- Carries all supply connections at the back of a machine.
- It stands between two level steel frame tubes, 50 square and 461 apart. Datum: the lower tube's top, at the middle of the rear panel's opening.
- That opening is 160 wide and runs from 36 to 426 up. All fittings must be reached through it.
- Mains inlet: body 52, flange 79, two M4 screws 66 apart.
- Main switch: 22 neck, 56 square front, contact block 44 × 56 behind.
- Air valve and argon union: 14 threads, 19 across flats.
- Exhaust: 27 thread, 36 across flats, then a flange of 40.
- Earth: two M4 weld studs on the plate's inner face. Seen from the machine's front, one is 25 left and 200 up, for the mains inlet's earth lead; the other is 5 left and 320 up, for the machine's.
- A stuck mains plug is pulled with 150 N.
- The frame is painted; indoor use.
- One per machine, 40 a year.

A stuck plug is the only real load, and the frame on both sides is steel. So I take a plain S235 plate, laser cut to 180 × 461 × 4, welded between the tubes and coated with them. The threads are masked. So are the two earth studs, weld heads included, as their ring terminals need bare metal; they are welded on before the coat.

The mains inlet sits near mid-height. Counted as merely resting on its ends, the plate sees 150 × 461 / 4 = 17.3 N m there. Beside the 52.4 hole, 127.6 of width is left: 17,300 / (127.6 × 4² / 6) = 51 MPa. The 4 mm also give the inlet's M4 screws nearly six turns.

The places follow from the fittings' fronts. Seen from the machine's front, mains inlet and switch share the right side, 35 from the middle and 130 apart, so their wires stay short. The inlet's flange then ends at 74.5, inside the opening's 80. The exhaust is at the upper left, 26 clear of the switch. Air and argon are at the bottom, 80 apart, with room for a spanner. Each fitting's hole is 0.4 over its thread or body.

CAD program (CadQuery, mm):

```python
"""Service plate."""

import cadquery as cq

DECK_Z, DECK_T = 624, 16
TUBE = 50
FRAME_Z = 35
FOOT_PLATE_T = 12
POST_Z = FRAME_Z + FOOT_PLATE_T
RAIL_ZS = (FRAME_Z + TUBE / 2, 395, DECK_Z - DECK_T - TUBE / 2)
SERVICE_W = 180
SERVICE_T = 4
SERVICE_Z = POST_Z + TUBE
MAINS_AT, ISOLATOR_AT, AIR_AT, GAS_AT, EXHAUST_AT = (35, 240), (35, 370), (40, 90), (-40, 90), (-40, 380)
INLET_D = 52
INLET_SCREWS = [(0, -33), (0, 33)]

part = cq.Workplane("XZ").box(
    SERVICE_W, RAIL_ZS[2] - TUBE / 2 - SERVICE_Z, SERVICE_T, centered=(True, False, False)
)
for at, d in ((MAINS_AT, INLET_D), (ISOLATOR_AT, 22), (AIR_AT, 14), (GAS_AT, 14), (EXHAUST_AT, 27)):
    part = part.pushPoints([at]).circle((d + 0.4) / 2).cutBlind(SERVICE_T)

screws = [(MAINS_AT[0] + du, MAINS_AT[1] + dv) for du, dv in INLET_SCREWS]
part = part.pushPoints(screws).circle(4 / 2).cutBlind(SERVICE_T)

result = part
```
